- Upright cross wall at the rear of a transport robot's welded frame. It takes the tow hitch and steadies a caster shelf.
- Datum: robot's middle plane x = 0, floor z = 0.
- It meets the side walls at x = ±253, the top plate's underside at z = 404 and the roof sheet's upper face at z = 227. A notch 352 wide in the roof lets it reach down to the caster shelf, 304 wide, top at z = 139.5. Two ribs 6.35 thick, at x = ±80, are welded to the front of its foot and tie foot and shelf to the roof.
- Hitch plate on its rear face: four M10 screws at x = ±43, z = 252 and 369.
- Loads: 850 N rearward at z = 423 through the hitch; about 700 N upward on the shelf, 80 behind the wall.
- Drive units move outside x = ±160 below z = 175, and outside ±180 up to the roof.
- Leads cross its plane on both sides, 85 to 205 from the middle, at z = 255 to 370.
- Dusty, sometimes wet. 100 a year.

The pull acts above the hitch screws, so the upper pair is drawn back with 850 x 171 / 117 = 1,240 N while the lower pair is pressed in. I leave a solid strip 154 mm wide behind the hitch. Taken as a beam between roof and top plate, it sees about 940 N x 35 mm. On 132 x 6.35 mm between the holes that is 37 MPa, low for S235. The shelf's load has the larger moment, 700 N x 80 mm = 56 N m. The two ribs lead it into the roof; even if the wall took it all, the same section would see at most 63 MPa, still low.

A flat laser-cut plate does all this without a bend. Its shoulders stand on the roof, and a foot passes through the notch, 350 mm wide there and 292 mm at the shelf. The foot stays 6 mm inside the shelf's ends, which leaves a ledge for the weld, and clear of the drive units.

Two windows of 150 x 126 mm, with 20 mm corners, let the leads through and save weight where the hitch doesn't need metal. The hitch holes are 11 mm. The plate is powder coated with the welded frame.

The part in build123d (millimetres):

```python
"""Rear web, drawn flat: X is the robot's x, Y is the height above the floor (the robot's z), and the front face is at Z = 0 with the rear face at Z = -PLATE_T."""

from build123d import *

FRAME_T = 4.76
PLATE_T = 6.35
HEAVY_T = 9.53
CLEAR = {3: 3.4, 4: 4.5, 5: 5.5, 6: 6.6, 8: 9, 10: 11, 12: 13, 20: 21}  # clearance holes, ISO 273
DECK_Z = 420
FRAME_TOP = DECK_Z - HEAVY_T
SHELF_Z = 130
ROOF_Z = 222
EAR_X = 176
REAR_SHELF_X = 152
REAR_SHELF_TOP = SHELF_Z + HEAVY_T
ROOF_TOP = ROOF_Z + FRAME_T
WALL_TOP = FRAME_TOP - PLATE_T
WALL_X = 253
HITCH_SCREWS = [(x, z) for x in (-43, 43) for z in (252, 369)]


def rounded(*corners):
    """A polygon; a third number at a corner is its radius."""
    with BuildSketch() as sketch:
        Polygon(*[c[:2] for c in corners], align=None)
        for x, y, *radius in corners:
            if radius and radius[0]:
                fillet(sketch.vertices().sort_by_distance((x, y, 0))[0], radius[0])
    face = sketch.face()
    return face if face.normal_at().Z > 0 else -face


def mirrored(*half):
    """A polygon from its +X half."""
    return rounded(*half, *[(-x, *rest) for x, *rest in half[::-1] if x])


with BuildPart() as web:
    with BuildSketch():
        add(mirrored((REAR_SHELF_X - 6, REAR_SHELF_TOP), (REAR_SHELF_X - 6, ROOF_Z - 30, 12), (EAR_X - 1, ROOF_Z), (EAR_X - 1, ROOF_TOP), (WALL_X, ROOF_TOP), (WALL_X, WALL_TOP)))
        with Locations((-152, 314), (152, 314)):
            RectangleRounded(150, 126, 20, mode=Mode.SUBTRACT)
        with Locations(*HITCH_SCREWS):
            Circle(CLEAR[10] / 2, mode=Mode.SUBTRACT)
    extrude(amount=-PLATE_T)

result = web.part
```
